This is the front half of a robot's lower cover, 488 mm across, meeting a rear half at the middle plane. Heights are from the floor, distances from the robot's axis. It slips over a ring spigot of 481 mm at its foot, whose shoulder is at 112 mm, and over a similar one under a shoulder at 320 mm.

A lidar, 43 mm across at its head, stands 202 mm ahead and scans at 230 mm. It needs a view of at least 220 degrees and sits in a housing 70 mm wide. A depth camera looks out at 283 mm through a bonded window, 118 × 32 mm with round ends. Two frame uprights stand 144 mm either side, their front faces 84 mm ahead, each with a 5 mm hole at 229 mm for a screw from behind. Expect kicks and trolley knocks. No fixings may show in front. Make 2,000 a year.

The lidar's view decides the shape. I cut a V-shaped slot, 41 mm high, whose back walls sweep 30.5 degrees to the rear on each side. That opens about 240 degrees between the walls, which allows for the beam's width on top of the 220 asked for, and still leaves a closed wall behind the slot. The tip of the V is opened for the lidar's housing.

The shell is white ABS with 3 mm walls, moulded with the cavity drawn off to the front. The sides and top of the lidar opening lean 3 degrees, so that the mould's steel faces shut without rubbing. Two long bosses behind the slot's walls butt against the uprights and take the hidden screws.

The window drops into a recess 1.7 mm deep around a 106 × 24 mm opening, which leaves a ledge for the glue. At each seam two 5 mm tongues, each 72 mm long, reach behind the rear half, so a knock can't push the rear half's edge in past this one. They don't hold the other way: a knock on this edge moves them inward, off the rear half, and would leave only the spigots at foot and top, some 200 mm apart, to back it up. So the middle of each seam belongs to the rear half, whose own tongue reaches 5 mm behind this edge from 196 to 236 mm, in a rebate with 0.2 mm of play. I ask the rear half's designer for that tongue, 40 mm long, 1.3 mm thick at its root and the mirror image of mine in section. The wall that it stands on must stay whole, so the rear half's rebates for my tongues end at 194.2 mm and start again at 237.8 mm. Foot and top stop 1 mm short of their shoulders.

The part in CadQuery (millimetres):

```python
"""Front shell."""

import math
import cadquery as cq

WALL = 3
DRAFT = 1
SHUT_OFF = 3  # the lean of a mould's faces where steel shuts on steel
INSIDE_R = WALL / 2  # where two walls of a cover meet
INLAY_DEPTH = 1.7
INLAY_GAP = 0.4
BODY_R = 244
BEAD_TOP = 112
BAND_LOW = 320
SEAM, LAP, SHELL_GAP = 0.4, 5, 1
SHELL_LOW, SHELL_TOP = BEAD_TOP + SHELL_GAP, BAND_LOW - SHELL_GAP
FRONT_LAPS, REAR_LAP = ((BEAD_TOP + 10, 194), (238, BAND_LOW - 10)), (196, 236)  # the heights of this shell's tongues, and of the rear shell's between them
SLOT_Z, SLOT_H, SLOT_CORNER, SLOT_TIP, SLOT_SWEEP = 229, 41, 7, 200, 30.5
LIDAR_Y, LIDAR_BAY_R, LIDAR_BAY_TOP = -202, 36, 246
WINDOW, WINDOW_Z, WINDOW_OPENING = (118, 32), 283, (106, 24)
COLUMN = 16
FRONT_COLUMN = (144, -76)
PILOT = {2.2: 1.7, 2.9: 2.3, 4.2: 3.3}  # for thread-forming screws


def tan(degrees):
    return math.tan(math.radians(degrees))


def around(azimuth, radius, y=0):
    """The place at an azimuth and a radius from an upright axis that is set back by y."""
    return radius * math.sin(math.radians(azimuth)), y - radius * math.cos(math.radians(azimuth))


def peg(d, z0, z1):
    """A round from z0 to z1."""
    return cq.Workplane("XY", origin=(0, 0, z0)).circle(d / 2).extrude(z1 - z0)


def slab(x, y, z):
    """A block between two values on each axis."""
    return cq.Workplane("XY").box(x[1] - x[0], y[1] - y[0], z[1] - z[0], centered=False).translate((x[0], y[0], z[0]))


def plug(size, z, grow=0):
    """A drafted, round-ended prism through the front wall, of that size at the skin."""
    inner, outer = [grow + depth * tan(DRAFT) for depth in (-32, 10)]
    return (
        cq.Workplane("XZ", origin=(0, -(BODY_R - 32), z))
        .slot2D(size[0] + 2 * inner, size[1] + 2 * inner)
        .workplane(offset=42)
        .slot2D(size[0] + 2 * outer, size[1] + 2 * outer)
        .loft(ruled=True)
    )


def boss(x, y, z, d, pilot, height, depth, root=1):
    """A drafted screw boss that stands toward the rear and is rooted below its foot, with its blind pilot hole."""
    top, taper = d / 2, depth / 2 * tan(0.6)
    return (
        cq.Workplane("XY", origin=(x, y, z))
        .polyline([
            (0, -root),
            (top + (height + root) * tan(DRAFT), -root),
            (top, height),
            (pilot / 2 + taper, height),
            (pilot / 2 - taper, height - depth),
            (0, height - depth),
        ])
        .close()
        .revolve(360, (0, 0, 0), (0, 1, 0))
    )


def lidar_slot(inset):
    """The V-shaped slot, grown by an inset: two round-bottomed troughs that sweep back from the tip."""
    half, reach = SLOT_H / 2 + inset, 130
    mouth = half + reach * tan(1.3 * DRAFT)
    wall = cq.Plane(
        origin=(0, -SLOT_TIP, SLOT_Z),
        xDir=(*around(SLOT_SWEEP, 1), 0),
        normal=(*around(SLOT_SWEEP - 90, 1), 0),
    )
    profile = (
        cq.Sketch()
        .polygon([(-inset, -half), (reach, -mouth), (reach, mouth), (-inset, half), (-inset, -half)])
        .vertices("<X")
        .fillet(SLOT_CORNER + inset)
    )
    trough = (
        cq.Workplane(wall)
        .workplane(offset=-330)
        .placeSketch(profile)
        .extrude(660)
        .intersect(slab((0, 500), (-500, 500), (0, 400)))
    )
    return trough.union(trough.mirror("YZ"))


def front_body(inset):
    return peg(2 * (BODY_R - inset), SHELL_LOW - 3 * inset, SHELL_TOP + 3 * inset).cut(lidar_slot(inset))


def shell_room(body):
    """A base shell's inside, rounded where its recess meets the round wall."""
    round_wall = max(body.faces().vals(), key=lambda f: f.Area())
    return body.newObject(round_wall.innerWires()[0].Edges()).fillet(INSIDE_R)


def lidar_bay():
    """Its sides and its top open toward the rear."""
    front, back = [(LIDAR_BAY_R + run * tan(SHUT_OFF), LIDAR_Y + run) for run in (-LIDAR_BAY_R, LIDAR_BAY_R + 6)]
    profile = (
        cq.Sketch()
        .polygon([(-front[0], front[1]), front, back, (-back[0], back[1]), (-front[0], front[1])])
        .vertices("<Y")
        .fillet(LIDAR_BAY_R - 1)
    )
    above = (
        slab((-500, 500), (-500, 500), (0, 400))
        .rotate((0, 0, 0), (1, 0, 0), SHUT_OFF)
        .translate((0, LIDAR_Y, LIDAR_BAY_TOP))
    )
    return (
        cq.Workplane("XY", origin=(0, 0, SLOT_Z - SLOT_H / 2 - 6))
        .placeSketch(profile)
        .extrude(2 * SLOT_H)
        .cut(above)
    )


def lap(low, high, grow=0):
    """The tongues of the front shell that reach behind the seams, between two heights; turned round, they are the rear shell's."""
    inner = BODY_R - WALL
    tongue = (
        cq.Workplane("XY", origin=(0, 0, low - grow))
        .polyline([
            (inner + 0.05 - 3 * grow, -1),
            (inner + 1.4 + grow, -1),
            (inner + 1.25 + grow, LAP + grow),
            (inner + 0.15 - 3 * grow, LAP + grow),
        ])
        .close()
        .extrude(high - low + 2 * grow)
    )
    return tongue.union(tongue.mirror("YZ"))


column_x, column_y = FRONT_COLUMN
root = -SLOT_TIP + column_x * tan(SLOT_SWEEP) - 1
height = column_y - COLUMN / 2 - root
room = shell_room(front_body(WALL))
for x in (-column_x, column_x):
    room = room.cut(boss(x, root, SLOT_Z, 9, PILOT[4.2], height, height - 5))

shell = front_body(0).cut(slab((-300, 300), (-SEAM / 2, 300), (0, 400))).cut(room)
for low, high in FRONT_LAPS:
    shell = shell.union(lap(low, high))
shell = shell.cut(lap(*REAR_LAP, 0.2).rotate((0, 0, 0), (0, 0, 1), 180))  # the rebate for the rear shell's tongues
shell = shell.cut(lidar_bay())
shell = shell.cut(plug(WINDOW, WINDOW_Z, grow=INLAY_GAP).cut(peg(2 * (BODY_R - INLAY_DEPTH), 0, 400)))
shell = shell.cut(plug(WINDOW_OPENING, WINDOW_Z))

result = shell
```
